Implements plug into a farm robot at its front and rear, two sockets at each end. Design the socket. All distances run back from its mouth.

- It takes a 50.8 mm square shank, solid or hollow, held by a 15.9 mm cross pin 63.5 mm in.
- A square collar, 10 mm thick with a 64.1 mm opening (corner radius 8 mm), fits round the outside at the mouth.
- It hangs from a flat bar 120 mm long and 25.4 mm wide, centred 100 mm in, on its upper face.
- At the front pair, a cross bar's face stands 183.6 mm in. The socket may touch it but not pass it.
- One socket may have to carry 1 kN downward and 4 kN of pull through the pin.
- It lives outdoors, in mud and wet grass.
- Yearly need: 100.

A shank that slides in and is pinned wants a plain square tube. Receiver tube of 63.5 mm with 6 mm walls leaves 51.5 mm inside, 0.7 mm more than the shank, and fits the collar's opening. Its inside corners have a radius of only 2 mm, because a solid shank has nearly sharp edges and would jam in the rounder corners of ordinary tube. Even these leave only 71.2 mm from corner to corner, and a dead sharp shank measures 71.8 mm, so a solid shank needs its edges rounded or chamfered by 1 mm.

The pin hole is 16.5 mm, drilled through both walls in a jig so that the two sides line up. At 4 kN the pin presses on the walls with 4000 / (2 × 15.9 × 6) = 21 MPa, which S355 hardly notices.

I drew it 165 mm long. That covers the whole hanger bar, which ends 160 mm in, and stops 18.6 mm short of the cross bar. The rear sockets have more room, but one length serves all four.

The full depth of 183.6 mm would support the shank over a greater length, but the cross bar would then shut the back of the front sockets with no gap: mud that a shank pushes in could not get out and might keep the pin from its hole, and a saw cut that runs long would pass the bar's face. The 18.6 mm gap lets the mud drop out.

The part in build123d (millimetres):

```python
"""Receiver. Takes a 50.8 shank and a 15.9 pin at its mouth, z = 0; it runs back toward -z, and y is up."""

from build123d import *

FRONT_BAR_X = -1033
TUBE = 50.8
RECEIVER, RECEIVER_WALL, RECEIVER_PIN, RECEIVER_PIN_AT = 63.5, 6, 16.5, 63.5  # 2 inch hitch receiver, SAE J684
RECEIVER_CORNER = 8
RECEIVER_MOUTHS = ((-1, -1242), (1, 140))  # the way that each pair faces, and its x
MUD_GAP = 18.6  # between the front pair's back ends and the cross bar, for mud to drop out
RECEIVER_L = FRONT_BAR_X - TUBE / 2 - RECEIVER_MOUTHS[0][1] - MUD_GAP
BACK = (1, 0, 0)
STANDING = (Align.CENTER, Align.CENTER, Align.MIN)
CUT = Mode.SUBTRACT


def facing(way, x, y, z, turn=0):
    """A place whose z points along way; where that is level, its y points up."""
    return Plane((x, y, z), (1, 0, 0) if way[2] else (-way[1], way[0], 0), way).location * Rot(0, 0, turn)


def disc(d, z0, z1, mode=Mode.ADD):
    with Locations((0, 0, z0)):
        Cylinder(d / 2, z1 - z0, align=STANDING, mode=mode)


def drill(d, places, depth):
    """Holes that go in at each place, against its z."""
    with Locations(*places):
        disc(d, -depth, 0, CUT)


def tube(w, h, wall, plane, lift=0, corner=None):
    corner = corner or 2 * wall
    with BuildSketch(plane) as sketch, Locations((0, lift)):
        RectangleRounded(w, h, corner)
        RectangleRounded(w - 2 * wall, h - 2 * wall, corner - wall, mode=CUT)
    return sketch.sketch


with BuildPart() as receiver:
    extrude(tube(RECEIVER, RECEIVER, RECEIVER_WALL, Plane.XY, corner=RECEIVER_CORNER), -RECEIVER_L)
    drill(RECEIVER_PIN, [facing(BACK, RECEIVER / 2, 0, -RECEIVER_PIN_AT)], RECEIVER)

result = receiver.part
```
